This part turns the gripper spindle of a bomb disposal robot's hand.

- Spindle: 40 mm in diameter, with a parallel key 4 mm wide and 10 mm long that stands 1.5 mm out of it. The part is slid on by hand, past a bearing's journal of 40.01 mm.
- Pinion: 32 straight teeth of module 1 and 20°, cut 0.08 mm thin, 10 mm wide, on an axis 44 mm away.
- Spacers of 44 mm diameter hold the part on both faces, 10 mm apart.
- Room: a round chamber, 60 mm in diameter.
- Torque at the spindle: 12 N m rated, 16 at peak, in both directions, at up to 57° a second.
- The gripper should not rattle when it reverses.
- Greased, inside a closed case; 100 a year.

With 44 mm between axes and 32 teeth on the pinion, 2 × 44 − 32 leaves 56 teeth here. They measure 58 mm over the tips, 1 mm clear of the chamber all round.

The tooth force at peak is 16 / 0.028 = 571 N. Over a 10 mm face, with a form factor of 0.42, that bends the teeth with 136 MPa. 42CrMo4 carries this easily and wears well against a steel pinion. Hobbing suits a plain spur gear at this number and needs no special tool. The teeth are cut 0.08 mm thin, like the pinion's, enough to run freely with little rattle: together that is 0.16 mm of play, or a third of a degree at the spindle.

The bore is 40.09 mm, so the gear slides over the journal by hand; the spacers hold it sideways. A keyway 4.04 mm wide and 1.8 mm deep clears the key's top. Fitted dry, the gear would still knock at each reversal, with 0.04 mm of play at the key and 0.08 mm in the bore. It is therefore slid on in retaining compound, which fills both gaps and lets go when heated. This is brushed thinly onto the spindle's seat and the key, not into the bore, to keep it off the bearings. At peak the film round the bore bears 16 / 0.02 = 800 N on about 1,150 mm², or 0.7 MPa, a small part of its strength. Should it ever let go, the key still drives: between its round ends its flank bears 800 N on about 1.45 × 6 mm, or 92 MPa, and 5 mm of steel remains between keyway and tooth roots.

The part in FreeCAD (millimetres):

```python
"""Roll gear."""

import FreeCAD as App
import Part
from FreeCAD import Vector
from math import acos, cos, degrees, pi, radians, sin, tan


def polar(radius, angle):
    return Vector(radius * cos(radians(angle)), radius * sin(radians(angle)), 0)


LEAD_IN = 0.5
SLIDE = 0.09  # a keyed gear's or a spacer's bore over its size
ROLL_TEETH = 56
ROLL_FACE = 10


def seat(d, depth):
    """A bored seat with a lead-in."""
    corners = [(0, 0), (d / 2 + LEAD_IN, 0), (d / 2, LEAD_IN), (d / 2, depth), (0, depth), (0, 0)]
    profile = Part.Face(Part.makePolygon([Vector(x, 0, z) for x, z in corners]))
    return profile.revolve(Vector(0, 0, 0), Vector(0, 0, 1), 360)


def gear_outline(module, teeth, backlash):
    """Involute teeth of 20 degrees, the first one on +x."""
    pitch, angle = module * teeth / 2, radians(20)
    base, tip, root = pitch * cos(angle), pitch + module, pitch - 1.25 * module

    def half(r):
        roll = acos(min(base / r, 1))
        return degrees((pi * module / 2 - backlash) / (2 * pitch) + tan(angle) - angle - tan(roll) + roll)

    foot = root + 0.3 * module  # outside the base circle
    flank = [(r, half(r)) for r in (foot, (foot + tip) / 2, tip)]
    fillet_end = (root, half(foot) + degrees(0.2 * module / root))
    edges = []
    for k in range(teeth):
        mid = 360 * k / teeth
        start, end = [polar(root, mid + hand * fillet_end[1]) for hand in (-1, 1)]
        rising = [polar(r, mid - a) for r, a in flank]
        falling = [polar(r, mid + a) for r, a in reversed(flank)]
        following = polar(root, mid + 360 / teeth - fillet_end[1])
        edges += [
            Part.LineSegment(start, rising[0]).toShape(),
            Part.Arc(*rising).toShape(),
            Part.Arc(rising[-1], polar(tip, mid), falling[0]).toShape(),
            Part.Arc(*falling).toShape(),
            Part.LineSegment(falling[-1], end).toShape(),
            Part.LineSegment(end, following).toShape(),
        ]
    return Part.Face(Part.Wire(edges))


def keyway(bore, width, depth, length):
    return Part.makeBox(bore / 2 + depth, width, length, Vector(0, -width / 2, 0))


gear = gear_outline(1, ROLL_TEETH, 0.08).extrude(Vector(0, 0, ROLL_FACE))
gear = gear.cut(seat(40 + SLIDE, ROLL_FACE))  # retaining compound fills the play here and at the key
gear = gear.cut(keyway(40, 4.04, 1.8, ROLL_FACE))

result = gear
Part.show(result)
```
